A wheeled shelf cage stands on a welded rectangular base, 900 × 600 mm outside. This part is one of its two long sides. Positions are from the rail's middle.

- Joins an end rail of the same section at each corner, with no open ends.
- Holds a round tube leg of 25 mm, with a 2 mm wall, at 430 each way, on a line 20 mm inside the outer face. The leg runs to the base's underside, needs 0.5 mm of play all round for alignment, and must be held at two heights.
- Two cross members butt on the inner face at 140 each way.
- Castor pads are fixed underneath from 337.5 to 442.5. M8 screw tips stand 3 mm above them at 350 and 430, on the legs' line. The welded frame may be 3 mm out.
- A sheet deck laps 10 mm onto the top's inner edge, and is notched to 18 mm radius round each leg. On one of the two rails, a wire panel stands on the outer 15 mm of the top.
- Carries 600 N, spread along it, between castors at 390 each way.
- Washed daily with hot alkaline detergent; must drain.
- 1,200 a year.

The rail has to be a beam, a leg socket and a closed corner at once. Rectangular 304 tube does all three and stands the detergent.

The section is 40 × 30 × 1.5 mm. A 25 mm leg with 0.5 mm of play needs a 26 mm socket, which leaves 7 mm of the 40 mm width on each side. The socket goes through both walls, so the leg is gripped at two heights 30 mm apart.

Bending is mild: 600 N × 780 mm / 8 / 1,950 mm³ = 30 MPa, against a yield of about 210.

The ends are sawn at 45°, so the corners close without caps. The mitre runs through the socket, and each rail carries half of it.

The underside has 14 mm holes at 350 each way. They clear the 8 mm screw tips by 3 mm all round, which is the frame's error. The tips at 430 rise inside the legs. Two 6 mm drains sit at 312.5, 22 mm clear of the castor pads.

The part in OpenSCAD (millimetres):

```openscad
// Side rail.

$fn = 96;

BOLT_Y = 80;
BASE_L = 900;
RAIL_W = 40;
RAIL_H = 30;
RAIL_WALL = 1.5;
RAIL_R = 2.5;
LEG_Y = (BASE_L - RAIL_W) / 2;
CASTOR_Y = LEG_Y - BOLT_Y / 2;
PAD_L = BOLT_Y + 25;
TIP_HOLE_D = 14;  // room for a castor screw's tip, with 3 all round for the welded frame's tolerance
DRAIN_D = 6;  // two under each hollow, near its ends, to vent, rinse and drain it
DRAIN_IN = 25;
TUBE_D = 25;
SOCKET_PLAY = 0.5;  // all round; the legs pass through both walls of the base and stand on the pads
SOCKET_D = TUBE_D + 2 * SOCKET_PLAY;
SIDE_RAIL_HOLES = [[LEG_Y - BOLT_Y, TIP_HOLE_D], [CASTOR_Y - PAD_L / 2 - DRAIN_IN, DRAIN_D]];
eps = 0.01;

module rounded_rect(w, h, r) {
    offset(r = r) square([w - 2 * r, h - 2 * r], center = true);
}

// Rectangular tube along x, about the origin, with pairs of holes in its underside.
module box_tube(length, w, h, wall, r, holes) {
    difference() {
        rotate([90, 0, 90])
            linear_extrude(length, center = true)
                difference() {
                    rounded_rect(w, h, r);
                    rounded_rect(w - 2 * wall, h - 2 * wall, r - wall);
                }
        for (hole = holes, side = [-1, 1])
            translate([side * hole[0], 0, -h / 2 - eps])
                cylinder(d = hole[1], h = h / 2 + eps);
    }
}

length = BASE_L;
holes = SIDE_RAIL_HOLES;

module mitred() {
    linear_extrude(2 * RAIL_H, center = true)
        polygon([
            [-length / 2, RAIL_W / 2],
            [length / 2, RAIL_W / 2],
            [length / 2 - RAIL_W, -RAIL_W / 2],
            [-length / 2 + RAIL_W, -RAIL_W / 2],
        ]);
}

module sockets() {
    for (side = [-1, 1])
        translate([side * (length - RAIL_W) / 2, 0, 0])
            cylinder(d = SOCKET_D, h = 2 * RAIL_H, center = true);
}

module rail() {
    difference() {
        intersection() {
            box_tube(length, RAIL_W, RAIL_H, RAIL_WALL, RAIL_R, holes);
            mitred();
        }
        sockets();
    }
}

rail();
```
